This rail closes the top of a welded side frame on a field vehicle. A small deck and an equipment panel are fixed to it. Positions run from its middle, positive to the rear.

- Its ends meet two 50 mm square posts, whose outer faces are 1000 mm apart. The corners must be closed and flush on top.
- M8 bolts pass vertically on the centreline at -380, -80, 100, 215 and 330 mm. All hold the panel below; the first two also hold the deck above. Each is tightened to 10 N m.
- When a wheel strikes a rut, the post pushes or pulls along the rail with 1.9 kN.
- It stands in rain, and the workshop makes two a year.

A 50 x 3 mm square tube in 6061-T6 matches the posts' width. At a pair of holes 480 mm² of section remain, so 1.9 kN gives 4 MPa; strength does not call for a thicker wall.

Both ends are sawn at 45°, which leaves 1000 mm along the top and 900 along the underside. With the posts mitred to suit, the welded corner has no open tube end to collect rain.

What a thin tube does not stand is a tightened bolt across it. The five holes are therefore 14 mm through both walls, not 9: each takes a sleeve, welded in at top and bottom, that carries the clamping force past the walls. Saw and drill jig are all it needs.

The model, in build123d:

```python
"""Left top rail."""

from collections import namedtuple
from build123d import *

DOWN = (0, 0, -1)
SIDES = (-1, 1)
STAND = (Align.CENTER, Align.CENTER, Align.MIN)
PITCH = {3: 0.5, 4: 0.7, 5: 0.8, 6: 1, 8: 1.25, 10: 1.5, 12: 1.75, 16: 1.5}  # M16 is fine
TAP_DRILL = {3: 2.5, 4: 3.3, 5: 4.2, 6: 5, 8: 6.8, 10: 8.5, 12: 10.2, 16: 14.5}
Bore = namedtuple("Bore", "at into d depth kind sink")


def drilled(spots, into, d, depth, sink=0):
    return [Bore(at, into, d, depth, "drilled", sink) for at in spots]


def drill_depth(hole):
    """A blind thread is drilled three pitches deeper than it is tapped."""
    return hole.depth + 3 * PITCH[hole.d] if hole.kind == "blind" else hole.depth


TUBE = 50
TUBE_WALL = 3
TUBE_CORNER = 1
FRAME_L = 1000
CRUSH_D = {8: 14, 10: 18}
HANGER_BOLTS = (100, 215, 330)  # y of the bolts that stand up from the left top rail
BATTEN_BOLTS = 300
SIDE_BATTEN_Y = -230
SIDE_DECK_BOLTS = [SIDE_BATTEN_Y + s * BATTEN_BOLTS / 2 for s in SIDES]
TOP_RAIL_HOLES = drilled([(0, y, TUBE / 2) for y in (*SIDE_DECK_BOLTS, *HANGER_BOLTS)], DOWN, CRUSH_D[8], TUBE)


def facing(at, way, along=None):
    """A place whose z points that way, and whose x lies along the other."""
    return Plane(at, x_dir=along, z_dir=way).location


def drill(holes):
    for hole in holes:
        with Locations(facing(hole.at, hole.into)):
            Cylinder(hole.d / 2, hole.depth, align=STAND, mode=Mode.SUBTRACT)
            if hole.kind == "blind":
                Cylinder(TAP_DRILL[hole.d] / 2, drill_depth(hole), align=STAND, mode=Mode.SUBTRACT)
            if hole.sink:
                Cone(hole.sink / 2, hole.d / 2, (hole.sink - hole.d) / 2, align=STAND, mode=Mode.SUBTRACT)


def square_tube(plane, size, wall, length):
    with BuildSketch(plane) as section:
        RectangleRounded(size, size, TUBE_CORNER)
        Rectangle(size - 2 * wall, size - 2 * wall, mode=Mode.SUBTRACT)
    extrude(section.sketch, amount=length)


def mitre(at, outward):
    split(bisect_by=Plane(at, z_dir=outward), keep=Keep.BOTTOM)


holes = TOP_RAIL_HOLES

with BuildPart() as rail:
    square_tube(Plane.XZ.offset(-FRAME_L / 2), TUBE, TUBE_WALL, FRAME_L)
    for s in SIDES:
        mitre((0, s * FRAME_L / 2, TUBE / 2), (0, s, -1))
    drill(holes)

result = rail.part
```
